- Job: takes a belt's torque into a hollow shaft that drives a robot's wrist, and keeps the belt's pull off that shaft.
- Datum: the rear face of the rear bearing, z = 0, with z forward along the shaft.
- Bearings on this part: 60 × 85 × 13 mm at z = 0 in a fixed plate; another at z = 56 and a 40 × 68 × 15 mm at z = 112. The last two carry a second pulley that turns round this one. Its front end runs in a bearing at z = 149 in a fixed web, which so holds up the front of both.
- Belt: 8 mm pitch HTD, 30 mm wide, centred at z = 32; 50 teeth give the ratio. The motor's pulley has flanges, which guide the belt.
- Shaft: 30 mm spline, module 0.6, 48 teeth, pressure angle 25°, starting at z = 107. It must slide lengthwise.
- A 46 mm coupling for an inner shaft turns inside, up to z = 103.
- Load: 80 N m at peak; two belt strands of 700 N at rest.
- 800 a year.

The belt sits at the rear and the shaft starts 75 mm further forward, with a coupling in between. That makes the part a long cup: the rim for the belt outside, a 49 mm bore over the 46 mm coupling, and the spline in the floor.

It is turned from C45, so that all three bearing seats run true to each other. The seats are 0.02 mm over size for a press fit. Between the two front ones the sleeve is 57 mm outside, a 4 mm wall, which is ample for 80 N m.

The rim is 126 mm across and 32 mm wide, 1 mm more than the belt on each side. Its fifty grooves are 3.4 mm deep. It has no flanges.

The splined floor runs from z = 105 to 127. It clears the coupling by 2 mm and leaves 20 mm of engagement, in which the shaft can slide.

The model, in CadQuery:

```python
"""A5 tube pulley. Here z counts from the robot arm's own origin: the brief's z = 0 lies at z = -317."""

import math
import cadquery as cq

TIGHT = 0.02
BEARINGS = {"6008": (40, 68, 15), "61912": (60, 85, 13)}
ARM_REAR = -305
PULLEY_W = 36
BELT_PITCH = 8
BELT_W = 30
BELT_LAND = 0.686
GROOVE_D = 6
GROOVE_DEPTH = 3.4
TUBE_TEETH = 50
MOTOR_PULLEY_X = -303
BELT_X = MOTOR_PULLEY_X + PULLEY_W / 2
SHAFT_D, SHAFT_TEETH, SHAFT_START = 30, 48, -210
SPLINE_MODULE = 0.6
SPLINE_ANGLE = 25


def stepped(start, outside, inside, edge=0.5):
    """The profile of a turned piece from steps (diameter, z where it ends), with each outer corner chamfered."""
    def side(steps):
        ends = [start, *(z for _, z in steps)]
        return [(d / 2, z) for (d, _), a, b in zip(steps, ends, ends[1:]) for z in (a, b)]
    points, out = [cq.Vector(*p) for p in side(outside) + side(inside)[::-1]], []
    for a, b, c in zip(points[-1:] + points, points, points[1:] + points[:1]):
        broken = b.x > 0 and (b - a).cross(c - b).z > 0
        out += [b + (p - b).normalized() * edge for p in (a, c)] if broken else [b]
    return [(round(p.x, 4), round(p.y, 4)) for p in out]


def polar(r, angle):
    return (r * math.cos(angle), r * math.sin(angle))


def half_tooth(module, teeth, radius, shift, angle):
    """Half the angle that an involute tooth takes up at that radius."""
    pressure, pitch = math.radians(angle), module * teeth / 2
    there = math.acos(min(1, pitch * math.cos(pressure) / radius))
    thickness = module * (math.pi / 2 + 2 * shift * math.tan(pressure))
    return thickness / (2 * pitch) + math.tan(pressure) - pressure - math.tan(there) + there


SPLINE_SHIFT = round((SHAFT_D / SPLINE_MODULE - SHAFT_TEETH - 2.2) / 2, 3)
SPLINE_BORE = round(SHAFT_D - 3 * SPLINE_MODULE, 2)


def spline_outline(inner, outer):
    radii = [inner / 2, (inner + outer) / 4, outer / 2]
    return [polar(q, 2 * math.pi * k / SHAFT_TEETH + side * half_tooth(SPLINE_MODULE, SHAFT_TEETH, q, SPLINE_SHIFT, SPLINE_ANGLE))
            for k in range(SHAFT_TEETH) for side in (-1, 1) for q in radii[::-side]]


PLATE_SEAT = 12
PULLEY_D = round(TUBE_TEETH * BELT_PITCH / math.pi - 2 * BELT_LAND, 2)

CUP_BEARINGS = [("61912", ARM_REAR - PLATE_SEAT), ("61912", -261), ("6008", -205)]
CUP_SEATS = [(BEARINGS[size][0] + TIGHT, z, z + BEARINGS[size][2]) for size, z in CUP_BEARINGS]
rear, middle, inner = CUP_SEATS
rim, rim_end = BELT_X - BELT_W / 2 - 1, BELT_X + BELT_W / 2 + 1
floor, end = SHAFT_START - 2, inner[2]

cup_profile = stepped(
    rear[1],
    [rear[::2], (66, rim), (PULLEY_D, rim_end), (66, middle[1]), middle[::2], (57, inner[1] - 2), (46, inner[1]), inner[::2]],
    [(49, floor), (SPLINE_BORE, end)],
)

pulley_grooves = (
    cq.Workplane("XY", origin=(0, 0, rim - 1))
    .polarArray(PULLEY_D / 2 - GROOVE_DEPTH + GROOVE_D / 2 + 1, 0, 360, TUBE_TEETH)
    .slot2D(2 + GROOVE_D, GROOVE_D)
    .extrude(rim_end - rim + 2)
)

hub_spline = (
    cq.Workplane("XY", origin=(0, 0, floor - 1))
    .polyline(spline_outline(SPLINE_BORE - 0.2, SHAFT_D - 0.04))
    .close()
    .extrude(end - floor + 2)
)

result = (
    cq.Workplane("XZ")
    .polyline(cup_profile)
    .close()
    .revolve(360, (0, 0, 0), (0, 1, 0))
    .cut(pulley_grooves)
    .cut(hub_spline, clean=False)
)
```
